A hand lever locks each folding arm of a farm drone by pushing a link past centre. From its pivot, with x along the shut lever and y toward its back, a 10 mm link pin sits at (100, -8) mm and carries 1.5 kN. The pivot is a 6 mm shoulder screw, 30 mm long, in a fixed horn 22 mm high over its bushes. Shut, the lever rests on the arm's root at y -13, near x 20 to 27, and straddles a 22 mm lug. It also carries a safety catch, 22 mm high, on a 4 mm pin at (61, 5). The catch's thumb pad comes out at the back between x 36 and 53, and its 6 mm spring pushes on the back at x 73. Opening takes about 50 N at the tip, often in gloves and mud. Yearly need: 1,600.

The lever must straddle the horn, the lug and the catch, so it is a channel: two cheeks joined by a back. The screw's 30 mm shoulder sets the height. A 22.4 mm gap clears the 22 mm parts by 0.2 mm a side and leaves cheeks of 3.8 mm. With 1.5 kN they bear 1,500 / (2 × 3.8 × 6) = 33 MPa at the pivot and 20 MPa at the link pin, which is easy for 6061-T6.

It is milled from solid, then tumbled and anodised. The 6.5 mm corners where the back begins suit a 12 mm cutter. The 2.5 mm back has a window from x 33.5 to 53.5 for the thumb pad and a shallow 7 mm seat that keeps the spring in place. Near the pivot the back is open, so the horn can pass as the lever swings. The lever reaches 122 mm from its pivot, so its tip runs past the link pin to give the fingers a hold.

The model, in CadQuery:

```python
"""Lock lever."""

import math
import cadquery as cq


def sin(a): return math.sin(math.radians(a))


def cos(a): return math.cos(math.radians(a))


LEVER_PIN = (37, 41)
LEVER_CRANK = (100, -8)  # the long pin, from the lever's own: the lever shuts 4.6 degrees past centre
COLLAR = 56
LUG_R = 8
CATCH_PIN = (61, 5)
CATCH_PIN_D = 4
CATCH_WINDOW = (33.5, 53.5)
SPRING_X, SPRING_FOOT, SPRING_SEAT_D = 12, -2, 7  # from the catch's pin
SPRING_L = 7.5
LEVER_BORE = 6
LEVER_H, LEVER_GAP, LEVER_BACK, LEVER_WEB, LEVER_L, LEVER_WINDOW = 30, 22.4, 12, 2.5, 122, 15
PIN_D = 10
LEAD_IN = 0.5  # chamfer at the mouth of a bore


def band(circles):
    """The outline of a band laid anticlockwise round circles (x, y, radius); a negative radius is a hollow."""
    runs = []
    for (x0, y0, r0), (x1, y1, r1) in zip(circles, circles[1:] + circles[:1]):
        out = math.degrees(math.atan2(y1 - y0, x1 - x0) - math.acos((r0 - r1) / math.hypot(x1 - x0, y1 - y0)))
        runs.append(((x0 + r0 * cos(out), y0 + r0 * sin(out)), (x1 + r1 * cos(out), y1 + r1 * sin(out))))
    outline = cq.Workplane("XY").moveTo(*runs[0][0])
    for (_, b), (c, _) in zip(runs, runs[1:] + runs[:1]):
        outline = outline.lineTo(*b).tangentArcPoint(c, relative=False)
    return outline.close()


def lever_outline():
    foot = COLLAR / 2 - LEVER_PIN[1]  # the lever shuts on the root's collar
    return band([(0, 0, LUG_R), (20, foot + 4, 4), (27, foot + 4, 4), (54, -30, -20), (*LEVER_CRANK, 9), (LEVER_L - 3, 0, -7),
                 (LEVER_L - 2.5, LEVER_BACK - 2.5, 2.5), (16, LEVER_BACK - 10, 10)])


def lever_channel(end):
    """Between the lever's cheeks, from the open air before its pivot."""
    return (
        cq.Sketch()
        .push([((end - 28) / 2, 0)])
        .rect(end + 28, LEVER_GAP)
        .reset()
        .vertices()
        .fillet(6.5)
        .reset()
    )


def lever_window():
    """In the lever's back, for the catch's thumb pad."""
    return (
        cq.Sketch()
        .push([(sum(CATCH_WINDOW) / 2, 0)])
        .rect(CATCH_WINDOW[1] - CATCH_WINDOW[0], LEVER_GAP)
        .reset()
        .vertices()
        .fillet(3.1)
        .reset()
    )


SPRING_HEAD = (CATCH_PIN[0] + SPRING_X, CATCH_PIN[1] + SPRING_FOOT + SPRING_L, 0)

channel = cq.Workplane("XZ", origin=(0, LEVER_BACK - LEVER_WEB, 0)).placeSketch(lever_channel(LEVER_L + 10)).extrude(40)
horn_room = cq.Workplane("XZ").placeSketch(lever_channel(LEVER_WINDOW)).extrude(20, both=True)  # room for the horn
window = cq.Workplane("XZ").placeSketch(lever_window()).extrude(-20)
spring_seat = cq.Workplane("XZ", origin=SPRING_HEAD).circle(SPRING_SEAT_D / 2).extrude(SPRING_L)

lever = (
    lever_outline()
    .extrude(LEVER_H / 2, both=True)
    .cut(channel)
    .cut(horn_room)
    .cut(window)
    .cut(spring_seat)
    .faces(">Z")
    .workplane(origin=(0, 0, 0))
    .pushPoints([(0, 0)])
    .hole(LEVER_BORE)
    .pushPoints([LEVER_CRANK])
    .hole(PIN_D)
    .pushPoints([CATCH_PIN])
    .hole(CATCH_PIN_D)
)

# the outer ends of the pivot's and the long pin's bores
lever = (
    lever.faces("<Z or >Z")
    .edges("%CIRCLE")
    .filter(lambda e: e.IsClosed() and e.radius() > CATCH_PIN_D / 2 + 0.01)
    .chamfer(LEAD_IN)
)

result = lever
```
